- Carries heat from a motor controller's circuit board into the ceiling of its aluminium case. The board passes 52 A steadily and 155 A for seconds, at 66.6 V.
- Datum: midway between the board's middle pair of screws; x along the case.
- Board and ceiling are 0.8 mm apart once the screws are tight.
- Side walls at y = ±25; end wall at x = 82.5. A capacitor bay opens at x = -27.5 and beyond; no heat passes there.
- Raised screw lands fill |y| > 16 from x = -4.5 to 4.5 and from x = 73.5 to 82.5. Nothing may lie on them.
- Soldered leads stand up at y = 0, x = -21.5, -11.5, 9, 32 and 55, below 8 mm recesses in the ceiling.
- The board must not bow between its screws.
- 400 a year.

Two hard faces never meet all over, so a soft filler has to bridge the 0.8 mm gap. I choose very soft heat-conducting silicone sheet, 1 mm thick. The screws squeeze it by a fifth, enough for full contact without bowing the board.

The pad covers the ceiling from x = -26.5 to 82, up to 49 mm wide, and stops 1 mm short of the capacitor bay. At the screw lands it narrows to 31 mm. A margin of 0.5 mm there and along the walls keeps it off the lands as it is laid in, so the screws pull metal to board and the gap stays true.

Five 7 mm holes let the solder joints stand free. The pad is laser-cut flat, in one piece, so there are no strips to line up. Its tacky upper face holds it to the case while the board goes in.

CAD program (build123d, mm):

```python
"""Thermal pad. The brief's datum lies at x = -163.5, y = 0 here; z = 0 is the face that meets the board."""

from build123d import *

Z = Vector(0, 0, 1)
SIDES = (1, -1)
ESC_ENDS = (-242, -75)
ESC_W = 62
ESC_WALL = 6
THERMAL_T = 1
ESC_LAND = 9
CAN_BAY_END = -191
ESC_MID, ESC_L = sum(ESC_ENDS) / 2, ESC_ENDS[1] - ESC_ENDS[0]
ESC_MID_LAND = -163.5  # a third pair of screws presses the bridges onto the thermal pad
CLAMP_X = -180
BRIDGE_PITCH = 23
POWER_PAD = 5
PHASE_PADS = [-154.5 + k * BRIDGE_PITCH for k in range(3)]
LEAD_SPOTS = [*[(CLAMP_X - s * POWER_PAD, 0) for s in SIDES], *[(x, 0) for x in PHASE_PADS]]  # plus, minus and the three phases
LEAD_RELIEF = (8, 1.4)


def facing(at, along):
    """The place of a part whose own z points along that way."""
    return Location(Plane(Vector(at), z_dir=Vector(along)))


def outline(corners, plane=Plane.XY):
    """A face through corners (u, v), or (u, v, radius) where one is rounded."""
    with BuildSketch() as flat:
        Polygon(*[c[:2] for c in corners], align=None)
        for c in corners:
            if len(c) > 2:
                fillet(flat.vertices().sort_by_distance(c[:2])[0], c[2])
    face = flat.face()
    return plane * (face if face.normal_at().Z > 0 else -face)


def turned(corners):
    """The solid of a profile of corners (radius, z) about Z."""
    with BuildPart() as solid:
        revolve(outline(corners, Plane.XZ), axis=Axis.Z)
    return solid.part


def drill(at, along, d, depth, lead=0.0):
    """Cuts a hole from a point on a face, with a 45 degree lead-in if one is asked for."""
    mouth = [(0, -0.3), (d / 2 + lead, -0.3), (d / 2 + lead, 0), (d / 2, lead)] if lead else [(0, 0), (d / 2, 0)]
    add(facing(at, along) * turned([*mouth, (d / 2, depth), (0, depth)]), mode=Mode.SUBTRACT)


def board_lands(inset):
    """The controller's ceiling between the six lands that the board is screwed to."""
    length, width = ESC_L - 2 * (ESC_WALL + inset), ESC_W - 2 * (ESC_WALL + inset)
    bays = [(ESC_ENDS[0] + ESC_WALL + ESC_LAND, ESC_MID_LAND - ESC_LAND / 2), (ESC_MID_LAND + ESC_LAND / 2, ESC_ENDS[1] - ESC_WALL - ESC_LAND)]
    with BuildSketch() as ceiling:
        with Locations((ESC_MID, 0)):
            RectangleRounded(length, width - 2 * ESC_LAND, 4.2)
        for a, b in bays:
            with Locations(((a + b) / 2, 0)):
                RectangleRounded(b - a - 2 * inset, width, 4.2)
    return ceiling.sketch


with BuildPart() as pad:
    extrude(board_lands(0.5), amount=THERMAL_T)
    split(bisect_by=Plane.YZ.offset(CAN_BAY_END + 1))
    for x, y in LEAD_SPOTS:
        drill((x, y, 0), Z, LEAD_RELIEF[0] - 1, THERMAL_T)

result = pad.part
```
